Outer half of a toy robot's left upper arm, with the shoulder armour; 200,000 a year.

Datum: the arm's middle plane at the shoulder axis; y backwards, z up, in mm.
- The inner half closes on the middle plane. Fixings must not show from outside.
- Elbow axis at y -2.5, z -44. The forearm straddles the arm; its outer cheek lies 9.5 outward. A round boss of the forearm, 5.2 thick there, passes through the arm on this axis.
- The elbow bends 70° forward from straight, and this half stops it. The forearm's mouth has a flat behind the axis, 4.9 below it at the cheek and 5.05 at the middle plane, and a front edge that at 70° comes to 8.87 from the axis at the cheek and leans away from there.
- The carton leaves 24 outward of the middle plane.
- Children bend it against its stops, and it falls from 0.7 m.

Falls and rough bending point to ABS, moulded as a 1.5 mm shell that parts on the middle plane.

At the elbow the arm ends in a knuckle of 9 mm radius, 9.2 deep, which leaves 0.3 to the forearm's cheek. A 5.4 hole lets the forearm's boss through. Behind the axis the knuckle has a flat underside at 5 mm, which meets the forearm's flat when the arm is straight. Its upright front, 9 mm from the axis, meets the mouth's front edge at 70°. These sizes hold at the middle plane; draft takes 0.16 off them near the cheek, where the mouth is tightest. The stops are therefore edges of the shells, with no extra parts.

Two 5 mm bosses under the shoulder armour, at y -13.2 and 11.2, take screws from the inner half, so none shows outside. The armour stands out 18.3 mm and its raised plates 1 more, inside the carton's 24. Panel lines are 0.35 deep and draw outward with the rest.

With sharp corners inside this half and sharp roots at its two bosses, ABS would crack there first when the arm falls or is forced against its stops. They therefore have radii: 0.75 mm between walls, which is half their thickness, and 0.5 at the bosses.

The part in FreeCAD (millimetres):

```python
"""Left upper arm outer."""

import math
import FreeCAD as App
import Part
from FreeCAD import Vector

WALL = 1.5
DRAFT = 1.0
CORNER, ROOT = WALL / 2, 0.5  # inside radii: between walls, and at the roots of ribs and bosses
ELBOW = (-2.5, -44)  # y, z from the shoulder
PILOT = 1.84
BOSS_D = 5
LINE = 0.35  # depth of panel lines
PIN_DRAFT = 0.6


def polar(r, degrees, centre=(0, 0)):
    return centre[0] + r * math.cos(math.radians(degrees)), centre[1] + r * math.sin(math.radians(degrees))


def box(u0, u1, v0, v1):
    return [(u0, v0), (u1, v0), (u1, v1), (u0, v1)]


def offset_outline(points, by):
    turn = math.copysign(1, sum(a[0] * b[1] - b[0] * a[1] for a, b in zip(points, [*points[1:], points[0]])))
    out = []
    for k, here in enumerate(points):
        a = (Vector(*here) - Vector(*points[k - 1])).normalize()
        b = (Vector(*points[(k + 1) % len(points)]) - Vector(*here)).normalize()
        size = turn * by / (1 + a.dot(b))
        out.append((here[0] + (a.y + b.y) * size, here[1] - (a.x + b.x) * size))
    return out


def stroke(points, width=0.6):
    """The outline of a line through the points."""
    ways = [(Vector(*b) - Vector(*a)).normalize() for a, b in zip(points, points[1:])]
    steps = [Vector(a.y + b.y, -a.x - b.x, 0) * (width / 2 / (1 + a.dot(b))) for a, b in zip([ways[0], *ways], [*ways, ways[-1]])]
    return [(p[0] + s.x, p[1] + s.y) for p, s in zip(points, steps)] + [(p[0] - s.x, p[1] - s.y) for p, s in zip(points[::-1], steps[::-1])]


def polygon(points):
    return Part.Face(Part.makePolygon([*points, points[0]]))


def frustum(near, far):
    """The solid between two rings of points."""
    rings = [near, far, *([near[k - 1], near[k], far[k], far[k - 1]] for k in range(len(near)))]
    return Part.Solid(Part.Shell([polygon(ring) for ring in rings]))


def prism(outline, w0, w1, draft=DRAFT):
    """The outline (y, z) at x = w0, drawn to w1 and widening on the way by the draft."""
    wide = offset_outline(outline, abs(w1 - w0) * math.tan(math.radians(draft)))
    return frustum([Vector(w0, u, v) for u, v in outline], [Vector(w1, u, v) for u, v in wide])


def peg(at, d, w0, w1, draft=0.6):
    """Round, d across at w0, and widening toward w1 by the draft."""
    length = w1 - w0
    return Part.makeCone(d / 2, d / 2 + length * math.tan(math.radians(draft)), length, Vector(w0, at[0], at[1]), Vector(1, 0, 0))


def eased(rows, v):
    """The row at v, on curves through the rows that never overshoot."""
    k = min(max(sum(r[0] <= v for r in rows) - 1, 0), len(rows) - 2)
    h = rows[k + 1][0] - rows[k][0]
    t = min(max((v - rows[k][0]) / h, 0), 1)
    rates = [[(q - p) / (b[0] - a[0]) for p, q in zip(a, b)] for a, b in ((rows[i], rows[i + 1]) for i in (max(k - 1, 0), k, min(k + 1, len(rows) - 2)))]
    first, last = ([2 * p * q / (p + q) if p * q > 0 else 0 for p, q in zip(a, b)] for a, b in zip(rates, rates[1:]))
    return [(1 + 2 * t) * (1 - t) ** 2 * a + t * (1 - t) ** 2 * h * p + t * t * (3 - 2 * t) * b + t * t * (t - 1) * h * q for a, b, p, q in zip(rows[k], rows[k + 1], first, last)]


def even_steps(lengths, count):
    """Where even steps along these lengths fall, each as (index, part of that length), and the size of a step."""
    run = [0]
    for length in lengths:
        run.append(run[-1] + length)
    spots = []
    for k in range(count + 1):
        s = run[-1] * k / count
        i = min(sum(r <= s for r in run), len(lengths)) - 1
        spots.append((i, (s - run[i]) / (run[i + 1] - run[i])))
    return spots, run[-1] / count


def levels(rows, signs, grow, v0, v1, count):
    """Rows at even steps from v0 to v1, moved square to the surface by grow; signs says which way is out for each size."""
    def row(v):
        near = [(eased(rows, v + grow * math.sin(a)), grow * math.cos(a)) for a in (k * math.pi / 16 for k in range(-7, 8))]
        return [v, *(s * (max if grow > 0 else min)(s * r[i] + g for r, g in near) for i, s in enumerate(signs, 1)), *eased(rows, v)[len(signs) + 1:]]
    fine = [row(v0 + (v1 - v0) * k / 60) for k in range(61)]
    lengths = [math.hypot(b[0] - a[0], max(abs(q - p) for p, q in zip(a[1:len(signs) + 1], b[1:]))) for a, b in zip(fine, fine[1:])]
    spots, _ = even_steps(lengths, count - 1)
    return [row(v0 + (v1 - v0) * (i + t) / 60) for i, t in spots]


def arch(half, high, n, lean, count):
    """Points at even steps over an arch; n: 2 is an ellipse, 3 full, 6 nearly square."""
    turns = [k * math.pi / 200 for k in range(201)]
    rise = [math.sin(t) ** (2 / n) if 0 < k < 200 else 0 for k, t in enumerate(turns)]
    fine = [((half - lean * r) * math.copysign(abs(math.cos(t)) ** (2 / n), math.cos(t)), high * r) for t, r in zip(turns, rise)]
    spots, step = even_steps([math.dist(a, b) for a, b in zip(fine, fine[1:])], count)
    return [tuple(p + (q - p) * t for p, q in zip(fine[i], fine[i + 1])) for i, t in spots], step


def spline(points, first, last):
    """A smooth cubic through the points, at parameters 0, 1, 2..., with these derivatives at its ends."""
    n = len(points) - 1
    shares, rates = [0], [first]
    for i in range(1, n):
        shares.append(1 / (4 - shares[-1]))
        rates.append(((points[i + 1] - points[i - 1]) * 3 - rates[-1]) * shares[-1])
    rates.append(last)
    for i in range(n - 1, 0, -1):
        rates[i] = rates[i] - rates[i + 1] * shares[i]
    after = [p + r * (1 / 3) for p, r in zip(points, rates)]
    before = [p - r * (1 / 3) for p, r in zip(points, rates)]
    poles = [points[0], after[0], *(after[i] * 2 - before[i + 1] for i in range(1, n)), before[n], points[n]]
    curve = Part.BSplineCurve()
    curve.buildFromPolesMultsKnots(poles, [4] + [1] * (n - 1) + [4], [float(k) for k in range(n + 1)], False, 3)
    return curve.toShape()


def bulge(rows, grow=0, count=12):
    """One side of a body, lofted through rows (v, u0, u1, depth, n), with drafted ends."""
    v0, v1, base, sections = rows[0][0] - grow, rows[-1][0] + grow, 1.5 if grow < 0 else 0.5, []
    laid = levels(rows, (-1, 1, 1), grow, v0 - 0.1, v1 + 0.1, count)
    for k, (v, u0, u1, depth, n) in enumerate(laid):
        a, b = laid[max(k - 1, 0)], laid[min(k + 1, count - 1)]
        steep = min(math.hypot(1, max(abs(b[1] - a[1]), abs(b[2] - a[2])) / (b[0] - a[0])), 3)
        lean = min(math.tan(math.radians(1.5 * DRAFT)) * steep * (depth + base), 0.3 * (u1 - u0))
        spots, step = arch((u1 - u0) / 2, depth + base, n, lean, 12)
        points = [Vector(w - base, (u0 + u1) / 2 + u, v) for u, w in spots]
        first, last = (Vector(way * (depth + base), -lean, 0).normalize() * step for way in (1, -1))
        sections.append(Part.Wire([spline(points, first, last), Part.makeLine(points[-1], points[0])]))
    loft = Part.makeLoft(sections, True, False, False, 8)
    return loft.common(slab(v0, v1, 60 + grow, 1 if grow < 0 else 0)).Solids[0]


def slab(v0, v1, depth, past=0):
    """What lies on the outer side of the parting between v0 and v1, with draft."""
    lean = math.tan(math.radians(DRAFT))
    outline = [(v0 - past * lean, -past), (v1 + past * lean, -past), (v1 - depth * lean, depth), (v0 + depth * lean, depth)]
    return polygon([Vector(w, -70, v) for v, w in outline]).extrude(Vector(0, 140, 0))


def faceted(facets, grow=0, radius=0):
    """One side of a body with flat facets, each (a point, its normal) in u, v and depth, with rounded edges."""
    body = Part.makeBox(64, 180, 180, Vector(-4, -90, -90))
    for (u, v, w), (du, dv, dw) in facets:
        normal = Vector(dw, du, dv).normalize()
        beyond = Part.makeBox(400, 400, 200, Vector(-200, -200, 0))
        beyond.Placement = App.Placement(Vector(w, u, v) + normal * grow, App.Rotation(Vector(0, 0, 1), normal))
        body = body.cut(beyond).Solids[0]
    if radius + grow > 0.3:
        body = body.makeFillet(radius + grow, [e for e in body.Edges if e.CenterOfMass.x > -3.9])
    low = -1 if grow < 0 else 0
    return body.common(Part.makeBox(65 - low, 190, 190, Vector(low, -95, -95))).Solids[0]


def coved(form, grow, radius=CORNER, top=60):
    """A form that is the room inside a shell has its corners rounded, as far up as top."""
    if grow >= 0:
        return form
    # the knuckle's flat side runs smoothly into its round at the height of the elbow
    return form.makeFillet(radius, [e for e in form.Edges if e.CenterOfMass.x > -0.9 and e.CenterOfMass.z < top and abs(e.CenterOfMass.z - ELBOW[1]) > 0.01])


# Rows (z, front, back, depth outward, n outward)
ARMOUR = ((-13, -20.3, 18.3, 18.3, 2.15), (-6, -20, 18, 18.3, 2.15), (2, -18.3, 16.3, 16.7, 2.15), (9, -15, 13, 13.5, 2.15), (14.5, -10, 8, 9.2, 2.15), (17.5, -4.5, 2.5, 4.4, 2.15))
ARMOUR_RIDGE = (((0, 18, 0), (0, 1, 0.16)), ((0, 15, 14), (0, 0.25, 1)), ((1.8, 16, 0), (1, 0.25, 0.05)), ((-3.8, 16, 0), (-1, 0.25, 0.05)), ((0, 0, 0), (0, -1, 0.05)))
BICEPS = ((-34.5, -12.3, 9.5, 10, 2.6), (-30, -13.5, 10.3, 11.3, 2.6), (-23, -14, 11, 11.8, 2.6), (-9, -13.3, 11, 11.8, 2.6))
KNUCKLE_OUTER, KNUCKLE_R = 9.2, 9


def knuckle(grow=0):
    y, z = ELBOW
    low, depth, r = -1 if grow < 0 else 0, KNUCKLE_OUTER + grow, KNUCKLE_R + grow
    lean = math.tan(math.radians(DRAFT))

    def ring(x):
        d = x * lean
        front, back, step, top = y - r + d, y + r + 0.5 - d, z - 5 - grow + d, -31 - d
        return [Vector(x, u, v) for u, v in ((front, z), (y, z), (y, step), (back, step), (back, top), (front, top))]

    profile = polygon([Vector(low, y, z), Vector(low, y - r + low * lean, z), Vector(depth, y - r + depth * lean, z), Vector(depth, y, z)])
    end = profile.revolve(Vector(0, y, z), Vector(1, 0, 0), 180)
    return frustum(ring(low), ring(depth)).fuse(end).removeSplitter().Solids[0]


def upper_arm_skin(grow=0):
    armour = coved(bulge(ARMOUR, grow), grow)
    biceps = coved(bulge(BICEPS, grow, 5), grow, top=-12)  # the biceps opens into the armour, and has no corner there
    ridge = coved(faceted(ARMOUR_RIDGE, grow, 1), grow)
    return armour.fuse([biceps, coved(knuckle(grow), grow), ridge]).removeSplitter()


def raised(skin, outlines, low, high):
    """Relief: the outlines, standing out as far as the skin."""
    return [s for o in outlines for s in skin.common(prism(o, high, low, PIN_DRAFT)).Solids]


def sunk(skin, outlines, low, high):
    """Panel lines and recesses: the outlines, down to the skin."""
    return [s for o in outlines for s in prism(o, low, high, PIN_DRAFT).cut(skin).Solids if s.Volume > 0.01]


def reach(skin, at):
    """How far the skin stands from the parting there."""
    line = Part.makeLine(Vector(-10, at[0], at[1]), Vector(60, at[0], at[1]))
    return max(p.X for p in line.common(skin).Vertexes)


def rooted(room, screws):
    """The room less the bosses, each with a rounded root."""
    for u, v, seat in screws:
        room = room.cut(peg((u, v), BOSS_D, seat, 45, PIN_DRAFT)).Solids[0]
        root = [e for e in room.Edges if e.BoundBox.XMin > seat + 0.1 and math.hypot(e.CenterOfMass.y - u, e.CenterOfMass.z - v) < BOSS_D / 2 + 0.5]
        room = room.makeFillet(ROOT, root)
    return room


def pilots(skin, screws):
    floors = [min(reach(skin, polar(1, a, s)) for a in (10, 100, 190, 280)) - 1.2 for s in screws]
    return [peg(s[:2], PILOT, s[2] - 0.5, floor, -PIN_DRAFT + 0.05) for s, floor in zip(screws, floors)]


ARM_SCREWS = ((-13.2, -5.8, 0), (11.2, -5.8, 0))
ARMOUR_LINES = ([(7.6, 11.6), (8.3, 6.8), (9.1, -0.5), (14.6, -0.2)], [(4, -3.6), (15, -3.6)])  # on each side plate, from the ridge


def upper_arm_half():
    skin = upper_arm_skin()
    arm = skin.fuse(raised(bulge(BICEPS, 0.8, 5), [box(-17, 1.5, z, z + 3.2) for z in (-33.4, -29.2, -25, -20.8)], 0, 15))
    arm = arm.fuse(raised(bulge(BICEPS, 1.2, 5), [box(-17, 15, -16.6, -12), box(3.2, 6.8, -26, -17.8), box(3.4, 6.6, -32.5, -26.8), box(8, 15, -31, -17.8)], 0, 15))
    arm = arm.fuse(raised(bulge(ARMOUR, 1), [box(a, b, -12.4, -7) for a, b in ((-24, -13.2), (-12.4, -1.4), (-0.6, 10.4), (11.2, 22))], 0, 23))
    arm = arm.fuse(raised(bulge(ARMOUR, 0.9), [[(-1 + s * y, z) for y, z in ((4.5, -5), (14.5, -5), (13, 3), (9.5, 9.5), (4.5, 12.3))] for s in (1, -1)], 3, 23))
    arm = arm.removeSplitter()
    arm = arm.cut(sunk(bulge(ARMOUR, 0.9 - LINE), [stroke([(-1 + s * y, z) for y, z in line], 0.45) for s in (1, -1) for line in ARMOUR_LINES], 3, 23))
    arm = arm.cut(rooted(upper_arm_skin(-WALL), ARM_SCREWS))
    arm = arm.cut(pilots(skin, ARM_SCREWS))
    arm = arm.cut(Part.makeCylinder((BOSS_D + 0.4) / 2, 9, Vector(3, *ELBOW), Vector(1, 0, 0)))
    return arm.removeSplitter()


result = upper_arm_half()
Part.show(result)
```
